The removable top of an unmanned aircraft's body, over electronics, tank and engine. Datum: on the centreline, where the straight leading edges would meet, 14.6 ahead of the rounded nose; x sideways, y aft, z up, in mm.

- The opening starts at y 32, widens to x ±265 at y 322, then to ±374 between y 760 and 880, and runs to the trailing edge near y 1720.
- An inner land 24 wide follows the opening's front and sides, one skin below the surface. At the rear it lies ahead of the trailing edge: from y 1638 to 1684 between x 34 and 200 on each side, then slanting forward to the sides through x ±305, y 1565.
- Tallest contents, cables apart: z 218, at y 492, 860 and 920.
- Frames across the body at y 330, 680 and 1252 reach higher, to 3 mm below the cover's inner face. The last, the firewall, bears on the cover through a sponge seal, as do the keels at x ±265 from there to y 1586.
- Two air scoops sit on top. Each feeds a duct below through an area centred at x ±214, y 1330, within 70 x 120. Each scoop's mouth has its own floor below the cover, under x 198 to 300, y 856 to 1160.
- Flush outside; off and on with hand tools.
- Air load about 2 kPa, rain, fuel vapour, engine heat.
- 12 a year.

One cover opens the electronics, tank and engine together. It is 2.5 mm PPSU, formed over a plug and routed, because a single curved sheet at twelve a year doesn't pay for a two-sided mould. The crown stands about 265 mm above the datum, clear of the contents.

Thirty M3 countersunk screws hold it, 100 to 162 mm apart and 12.5 mm in from the side edges, near the middle of the land. The 6.3 mm countersink takes an ISO 14581 M3 head flush. It is 1.45 mm deep, which leaves 1.05 mm of straight wall under it. M4 is too big for this sheet: its head needs 9.4 mm, and stands up to 0.7 mm proud in an 8 mm countersink. A 9.4 mm countersink would go 2.45 mm deep and leave a knife edge. 2 kPa on about 1 m² is under 70 N a screw, which M3 carries easily. The holes are 3.4 mm, and the nuts under the land must float 0.8 mm, to allow for a large formed sheet that never comes out exact. The land's designer is asked for thirty such M3 nuts, one under each screw.

A 1 mm seam all round keeps it from binding, and the rear edge stops 1 mm short of the trailing edge. Left open, the seam lets rain in over the land. Ahead of the engine, from the nose to y 1252, it is therefore covered with 15 mm weatherproof tape each time the cover is closed. Tape 25 mm wide would ride up on the button-head screws of the panels beside the cover, which begin 9 mm from the middle of the seam. Each cooling port is 60 x 116 mm with 12 mm corners. The openings at the scoop mouths have 14 mm corners.

The model, in build123d:

```python
"""Hump cover."""

import math
from bisect import bisect
from functools import cache
from build123d import *

DATUM = 425.3  # height of the leading edges above the propeller's lowest point; the cover is built without it, with z = 0 at the leading edges
SKIN = 2.5
SEAM = 1  # taped over ahead of the engine, against rain
ROOT_X, ROOT_Y, ROOT_CHORD = 700, 730, 460
RISE = 0.115
FOIL_UP, FOIL_DOWN, FOIL_NOSE = 38, 20, 0.0015
BODY_UP, BODY_DOWN, BLEND_UP, BLEND_DOWN = 24, 27, 450, 600  # the body's own section, and the x from which it turns into the wing's
NOSE_R = 14  # where the leading edges meet
BODY = [(0, 1720, -30, 45, 126), (140, 1714, -27, 58, 127), (275, 1665, -13, 66, 114), (410, 1510, 14, 44, 72), (550, 1340, 36, 18, 30),
        (ROOT_X, ROOT_Y + ROOT_CHORD, ROOT_CHORD * RISE, 0, 0)]
HUMP = [(0, 109, 170), (150, 137, 190), (300, 147, 228), (500, 148, 264), (700, 141, 281), (1000, 129, 284), (1300, 121, 278), (1550, 121, 250), (1750, 117, 205)]
ENGINE_BAY = [(0, 0), (500, 0), (900, 3), (1200, 32), (1450, 84), (1600, 104), (1750, 96)]  # y, depth
COVER_X, COWL_X, TAIL_Y = 265, 374, 1800
COVER_NOSE, COVER_FRONT = (0, 32), (COVER_X, 322)
COVER_SIDE = [(COVER_X, 760), (COWL_X, 880)]
SCREW_IN = 13
CORNER = 7
COVER_SCREWS = [(50, 106), (125, 186), (195, 264), *((COVER_X - SCREW_IN, 360 + 135 * k) for k in range(4)), *((COWL_X - SCREW_IN, 885 + 144 * k) for k in range(5)),
                (305, 1565), (200, 1664), (70, 1664)]
COVER_HOLE, COUNTERSINK = 3.4, 6.3  # flush M3 screws in floating nuts; an M4 head is too deep for the skin
INLET = [(198, 888), (246, 856), (300, 904), (300, 1160), (198, 1160)]
COOLING_PORT = (214, 1330, 60, 116)  # x, y, width, length


def curve(table, column=1):
    """A spline through one column of a table."""
    xs, ys = [r[0] for r in table], [r[column] for r in table]
    h, bend = [b - a for a, b in zip(xs, xs[1:])], [0.0] * len(xs)
    for _ in range(40):
        for i in range(1, len(xs) - 1):
            turn = (ys[i + 1] - ys[i]) / h[i] - (ys[i] - ys[i - 1]) / h[i - 1]
            bend[i] = (6 * turn - h[i - 1] * bend[i - 1] - h[i] * bend[i + 1]) / (2 * (h[i - 1] + h[i]))

    def at(x):
        i = min(max(bisect(xs, x) - 1, 0), len(h) - 1)
        b = (x - xs[i]) / h[i]
        return (1 - b) * ys[i] + b * ys[i + 1] + (((1 - b) ** 3 + b - 1) * bend[i] + (b ** 3 - b) * bend[i + 1]) * h[i] ** 2 / 6
    return at


tail_y, tail_z, back_swell, belly_swell = (curve(BODY, k) for k in (1, 2, 3, 4))
hump_height = curve(HUMP)
hump_width = curve(HUMP, 2)
bay_depth = curve(ENGINE_BAY)


def foil(u):
    """NACA four-digit thickness along the chord, about 1.03 at most, with a slight chine at the nose."""
    e = math.sqrt(FOIL_NOSE)
    root = math.sqrt(u + FOIL_NOSE) - e if u > 0 else u / (2 * e)
    return (2.969 * root / (math.sqrt(1 + FOIL_NOSE) - e) - 1.26 * u - 3.516 * u ** 2 + 2.843 * u ** 3 - 1.036 * u ** 4) / 0.925


def bell(r, fullness):
    return max(1 - abs(r) ** fullness, 0) ** 2.2


class Surface:
    """A face of the aircraft as a height over the plan, counted outward: side 1 is the top, -1 the underside.
    chord gives leading edge, trailing edge and its height at x; for a fairing it is the reach in x. Top and underside part at z = parting."""

    def __init__(self, side, height, chord=None, skin=SKIN, parting=0):
        self.side, self.height, self.chord, self.skin, self.parting = side, height, chord, skin, parting

    def slope(self, x, y):
        h = self.height(x, y)
        return h, (self.height(x + 0.01, y) - h) / 0.01, (self.height(x, y + 0.01) - h) / 0.01

    def z(self, x, y, depth=0.0):
        """Where the face that lies so deep under this one is met."""
        a, b = x, y
        for _ in range(20):
            (h, p, q), was = self.slope(a, b), (a, b)
            n = math.hypot(1, p, q)
            a, b = x - depth * p / n, y - depth * q / n
            if math.dist((a, b), was) < 0.002:
                break
        return self.side * (h + p * (a - was[0]) + q * (b - was[1]) - depth / n)

    def seat(self, x, y, depth=0.0):
        """A plane on the face, or so deep under it, that looks outward."""
        h, p, q = self.slope(abs(x), y)
        normal = Vector(-p if x >= 0 else p, -q, self.side).normalized()
        return Plane(Vector(x, y, self.side * h) - normal * depth, Vector(0, 1, 0).cross(normal), normal)

    def run(self, x, depth, count=34):
        """Points of the section at x, from the parting at the leading edge to the trailing edge."""
        front, rear, _ = self.chord(x)
        start, behind, e = front, front + 40, math.sqrt(FOIL_NOSE)
        for _ in range(18 if depth else 0):
            y = (start + behind) / 2
            start, behind = (y, behind) if self.side * (self.z(x, y, depth) - self.parting) < 0 else (start, y)
        marks = [t + 0.18 * t * t * math.sin(math.pi * t) for t in (k / count for k in range(count + 1))]
        spots = [(e + t * (math.sqrt(1 + FOIL_NOSE) - e)) ** 2 - FOIL_NOSE for t in marks]
        return [Vector(x, y, self.z(x, y, depth)) for y in (start + (rear - start) * u for u in spots)]


def body_chord(x):
    r = math.hypot(x, NOSE_R)
    return r * ROOT_Y / math.hypot(ROOT_X, NOSE_R), tail_y(r), tail_z(r)


def blended(x, start, own, wing):
    return own + (wing - own) * (max(x - start, 0) / (ROOT_X - start)) ** 2


def body_surface(side):
    def height(x, y):
        front, rear, lift = body_chord(x)
        u, r = (y - front) / (rear - front), math.hypot(x, NOSE_R)
        behind = y - front - 100 * max(1 - r / 200, 0) ** 2 * math.tanh(6 * u) ** 2  # the nose ridge fades into the back
        v = behind / (behind + rear - y)
        swell = 5.3 * max(v, 0) ** 1.1 * max(1 - v, 0) ** 1.35
        if side > 0:
            hump = hump_height(y) * bell(x / hump_width(y), 2.8) * (1 - math.exp(-behind / 130))
            return u * lift + SKIN + blended(x, BLEND_UP, BODY_UP, FOIL_UP) * (rear - front) / ROOT_CHORD * foil(v) + back_swell(r) * swell + hump
        bay = bay_depth(y) * bell(x / (hump_width(y) + 50), 3.5) * math.tanh(behind / 300) ** 2
        return -u * lift + SKIN + blended(x, BLEND_DOWN, BODY_DOWN, FOIL_DOWN) * foil(v) + belly_swell(r) * swell + bay
    return Surface(side, height, body_chord)


BACK = body_surface(1)
BODY_STATIONS = (-60, -50, *range(-40, 40, 5), *range(40, 340, 10), *range(340, ROOT_X + 61, 20))


def spline(points):
    return Edge.make_spline(points, parameters=list(range(len(points))))


def joined(*runs):
    """A closed section: a spline through each run of points, and straight lines between the runs."""
    edges = []
    for run, following in zip(runs, [*runs[1:], runs[0]]):
        edges += [spline(run)] if len(run) > 1 else []
        edges.append(Edge.make_line(run[-1], following[0]))
    return Wire(edges)


def layer(face, stations, depth=0.0):
    """One sheet that follows a face of the body or wing, lofted through its sections."""
    foot = lambda x: [] if depth else [[Vector(x, face.chord(x)[0], face.parting)]]
    return Solid.make_loft([joined(face.run(x, depth), face.run(x, depth + face.skin)[::-1], *foot(x)) for x in stations])


@cache
def body_layer(face, depth=0.0):
    """The port half of a sheet of the centre body."""
    return layer(face, BODY_STATIONS, depth).split(Plane.YZ, Keep.TOP).split(Plane.YZ.offset(ROOT_X), Keep.BOTTOM)


def both_sides(points):
    return [*points, *((-x, y) for x, y in points[::-1] if x)]


def shifted(points, by):
    """A counter-clockwise polygon, grown by so much."""
    out = []
    for a, b, c in zip([points[-1], *points], points, [*points[1:], points[0]]):
        u, v = (Vector(b) - Vector(a)).normalized(), (Vector(c) - Vector(b)).normalized()
        out.append((b[0] + by * (u.Y + v.Y) / (1 + u.dot(v)), b[1] - by * (u.X + v.X) / (1 + u.dot(v))))
    return out


def outline(points, grow=0.0, corner=CORNER):
    face = Face(Wire.make_polygon(shifted(points, grow)))
    return face.fillet_2d(corner, face.vertices()) if corner else face


def trim(*plans, mode=Mode.SUBTRACT):
    """Cuts the piece straight down along plans."""
    add([Solid.extrude(Pos(0, 0, -400) * plan, (0, 0, 800)) for plan in plans], mode=mode, clean=False)


def countersink(seats):
    """Holes for countersunk screws."""
    flank = [Vector(r, 0, r - COUNTERSINK / 2) for r in (COVER_HOLE / 2, COUNTERSINK / 2, COUNTERSINK / 2 + 1)]
    section = Face(joined(flank, [Vector(0, 0, 1)], [Vector(0, 0, -8)], [Vector(COVER_HOLE / 2, 0, -8)]))
    add([seat.location * Solid.revolve(section, 360, Axis.Z) for seat in seats], mode=Mode.SUBTRACT)


COVER = both_sides([COVER_NOSE, COVER_FRONT, *COVER_SIDE, (COWL_X, TAIL_Y)])


def seats(face, spots, depth=0.0):
    return [face.seat(x, y, depth) for x, y in spots]


def at(plane=Plane.XY):
    return Pos(0, 0, DATUM) * plane.location


x, y, width, length = COOLING_PORT
tail = [Vector(k, body_chord(k)[1] - SEAM) for k in range(-40, COWL_X + 20, 10)]  # clear of the belly's trailing edge
with BuildSketch() as port:
    with Locations((x, y)):
        RectangleRounded(width, length, 12)
with BuildPart() as cover:
    add(body_layer(BACK))
    trim(outline(COVER, -SEAM / 2), mode=Mode.INTERSECT)
    trim(port.face(), outline(INLET, corner=14), Face(joined(tail, [Vector(tail[-1].X, TAIL_Y)], [Vector(tail[0].X, TAIL_Y)])))
    countersink(seats(BACK, COVER_SCREWS))
    mirror(about=Plane.YZ)

result = cover.part
```
